This part carries the moulded seat of a child's tricycle on the frame's single backbone tube. 50,000 are needed a year, one per tricycle.

Datum: midway between the two seat bolts, level with the centres of the seat's saddles.

- The seat has two level, parallel saddles for 19 mm rounds, 62 mm apart, running fore and aft. An upright M6 bolt passes through each on its centre line.
- The saddles run back to 93 mm behind the datum.
- The backbone is a 42 mm steel tube on the centre line, falling 28° to the rear. Its axis is 74.4 mm below the datum.
- A steel strut stands on the backbone 47 to 50 mm behind the datum, with an open cradle for a 19 mm round under each saddle line.
- Ribbed plastic plugs for 19 x 1.5 mm round tube, with heads 3 mm thick, close any open tube ends.
- Load: 500 N down at the bolts, without yielding.
- It lives outdoors at times, and rain must not rust it.

Two 19 mm rounds have to lie under the seat, and the backbone falls away beneath them. One tube bent to a U gives both legs and a front crosspiece in a single piece. Its nose touches the top of the backbone 75 mm ahead of the bolts, where it is welded. The strut holds the legs behind.

Between those supports, 75 and 48.5 mm from the bolts, 500 N gives 14.7 Nm, or 7.4 Nm a leg. With a 1.5 mm wall and the bolt hole cut through top and bottom, the section modulus is about 175 mm³. The stress is 42 MPa, well under the 235 MPa yield of S235.

The legs' spacing sets the bend at 31 mm radius. That is only 1.6 diameters, so it needs a mandrel. The 6.6 mm holes lie 44 mm behind the end of the bend, on straight tube. The legs run 82 mm behind the bolts to support the seat's back. The tube is sawn, bent, drilled, welded and then powder coated. Powder hardly reaches the bore, so a plug is pressed into each rear end after coating. It keeps the rain out and covers the sawn rim; the little that seeps in past the bolts can drain by the lower holes.

CAD program (OpenSCAD, mm):

```openscad
// Seat support. The brief's datum lies at (0, 320, 261); y runs to the rear and z up.

$fn = 96;

REAR_R = 101.5;
WHEELBASE = 480;
TUBE_WALL = 1.5;
BACKBONE_D = 42;
BACKBONE_SLOPES = [37, 28];
SUPPORT_D = 19;
SUPPORT_X = 31;
SUPPORT_Z = 261;
SUPPORT_BACK = 402;
SEAT_Y = 320;

eps = 0.01;

slope = BACKBONE_SLOPES[1];
nose = WHEELBASE - (SUPPORT_Z - REAR_R) / tan(slope) + (BACKBONE_D + SUPPORT_D) / 2 / sin(slope);
bend_y = nose + SUPPORT_X;

// U-shaped rod: a half-round bend at the nose and two straight legs to the rear
module support_rod(d, extra = 0) {
    translate([0, bend_y, SUPPORT_Z]) {
        rotate([0, 0, 180])
            rotate_extrude(angle = 180)
                translate([SUPPORT_X, 0])
                    circle(d = d);
        for (x = [-SUPPORT_X, SUPPORT_X])
            translate([x, 0, 0])
                rotate([-90, 0, 0])
                    cylinder(d = d, h = SUPPORT_BACK - bend_y + extra);
    }
}

module support() {
    difference() {
        support_rod(SUPPORT_D);
        support_rod(SUPPORT_D - 2 * TUBE_WALL, eps);
    }
}

module holes() {
    for (x = [-SUPPORT_X, SUPPORT_X])
        translate([x, SEAT_Y, SUPPORT_Z])
            cylinder(d = 6.6, h = 2 * SUPPORT_D, center = true);
}

difference() {
    support();
    holes();
}
```
